At each end of a parcel drone's body one of these swings down and presses two rubber pads, 10 mm across and 4 mm thick, on the end of a carton. Seen open, with y from the body's centre and z from its belly, it turns on a 3.95 mm pin at y = 143, z = 10, between lugs 12.6 mm apart. A 3 mm thick link drives it by an equal pin 18 mm from the hinge, at 148° from the outward direction. The swing is always 96°, yet cartons are 280 to 292 mm long, 258 mm wide and 150 mm high, with their tops at the belly. Each pad must press with at least 3.5 N on the shortest and should stay near 14 N on the longest, for the length of a flight. The way out of the body is 18.4 mm wide, with a lid at z = 34. Twenty a year.

A fixed swing on cartons of different length calls for a spring, and the finger can be that spring itself. It is a T: a 12 mm wide stem with a cross bar that bows outward and carries a pad at each toe.

PETG bends without cracking, and prints solid on its back with its layers along the bar. The bar is 8 mm wide. Its underside tapers from 7 mm at the stem to 3 mm at the toes, so the stress stays fairly even and the whole length gives. At 10 N a pad the root sees 10 × 71 / 60 = 12 MPa; at 14 N about 17 MPa, acceptable for a flight but not for storage.

The pad faces lie level with the hinge, so they meet a 286 mm carton flat at 90°, and the last 6° spring the bar. The stem is cranked upward, so that when shut it stands about 10 mm outside the top edge of a 286 mm carton, and 7 mm outside that of the longest. A 3.6 mm slot takes the link, and both pivots are reamed to 4 mm.

The model, in build123d:

```python
"""Finger."""

import math
from build123d import *

PLAY = 0.2
FINGER_TOP, STEM_W, STEM_ROOT_Z = 32, 12, 21  # the stem is cranked: shut, it clears the carton's edge by 10
BAR_Y, BAR_W, BAR_T, BAR_STRAIGHT, BAR_R, BAR_BEND, BAR_TIP = 202, 8, 7, 52, 25, 45, 10
BAR_TOE_T = 3  # the bar's thickness at the toes, which sets its spring rate and so the link's load
TOE_D, GRIP_D, GRIP_T, GRIP_SINK = 13, 10, 4, 1.6
HINGE_Y, HINGE_Z, KNUCKLE_R = 143, 10, 5
LEVER, LEVER_OPEN, LEVER_R, CLEVIS = 18, 148, 4.5, 3.6
GRIP_Z = HINGE_Z  # the pads meet the carton flat at 90 degrees; the rest of the swing springs the toes and presses them on
BEND = math.radians(BAR_BEND)
TOE = (BAR_STRAIGHT + BAR_R * math.sin(BEND) + BAR_TIP * math.cos(BEND), BAR_Y + BAR_R * (1 - math.cos(BEND)) + BAR_TIP * math.sin(BEND))
LINK_R = 4.2
PIN_HOLE = 4
HINGE = (HINGE_Y, HINGE_Z)
LEVER_PIN = (HINGE_Y + LEVER * math.cos(math.radians(LEVER_OPEN)), HINGE_Z + LEVER * math.sin(math.radians(LEVER_OPEN)))
BASE = (Align.CENTER, Align.CENTER, Align.MIN)


def block(x0, x1, y0, y1, z0, z1):
    """A box between its bounds, for add()."""
    return Solid.make_box(x1 - x0, y1 - y0, z1 - z0, Plane((x0, y0, z0)))


bar_z, bar_root, bar_end = FINGER_TOP - BAR_T, STEM_W / 2, TOE[0] + TOE_D / 2
taper = (BAR_T - BAR_TOE_T) / (TOE[0] - bar_root)
with BuildPart() as finger:
    # the bar: a leaf spring whose ends turn outward and carry the toes
    with BuildSketch(Plane.XY.offset(bar_z)):
        with BuildLine():
            middle = Line((0, BAR_Y), (BAR_STRAIGHT, BAR_Y))
            bow = JernArc(middle @ 1, middle % 1, BAR_R, BAR_BEND)
            Line(bow @ 1, TOE)
            offset(amount=BAR_W / 2)
        make_face()
        mirror(about=Plane.YZ)
    extrude(amount=BAR_T)
    # its underside tapers from the stem to the toes, so that the whole leaf bends at an even stress
    with BuildSketch(Plane.XZ.offset(-BAR_Y)):
        Polygon((bar_root, bar_z), (bar_end, bar_z), (bar_end, bar_z + taper * (bar_end - bar_root)), align=None)
        mirror(about=Plane.YZ)
    extrude(amount=BAR_R, both=True, mode=Mode.SUBTRACT)
    chamfer(finger.edges().filter_by(Axis.Y, reverse=True).filter_by(Axis.Z, reverse=True), 1)
    with Locations(*[(side * TOE[0], TOE[1], GRIP_Z + GRIP_T - GRIP_SINK) for side in (-1, 1)]):
        Cylinder(TOE_D / 2, FINGER_TOP - GRIP_Z - GRIP_T + GRIP_SINK, align=BASE)
        Cylinder((GRIP_D + PLAY) / 2, GRIP_SINK, align=BASE, mode=Mode.SUBTRACT)
    # the stem, with knuckle and lever
    with BuildSketch(Plane.YZ):
        throat = [(HINGE_Y + KNUCKLE_R, HINGE_Z), (HINGE_Y + KNUCKLE_R + 1, STEM_ROOT_Z - 3), (HINGE_Y + KNUCKLE_R + 4, STEM_ROOT_Z)]
        Polygon(LEVER_PIN, HINGE, *throat, (BAR_Y, bar_z), (BAR_Y, FINGER_TOP), (LEVER_PIN[0] + 5, FINGER_TOP), (LEVER_PIN[0] - 3.5, LEVER_PIN[1] + 2.5), align=None)
        with Locations(HINGE):
            Circle(KNUCKLE_R)
        with Locations(LEVER_PIN):
            Circle(LEVER_R)
        with Locations(HINGE, LEVER_PIN):
            Circle(PIN_HOLE / 2, mode=Mode.SUBTRACT)
    extrude(amount=STEM_W / 2, both=True)
    add(block(-CLEVIS / 2, CLEVIS / 2, LEVER_PIN[0] - 2 * LEVER_R, LEVER_PIN[0] + LINK_R + 2, 0, FINGER_TOP), mode=Mode.SUBTRACT)

result = finger.part
```
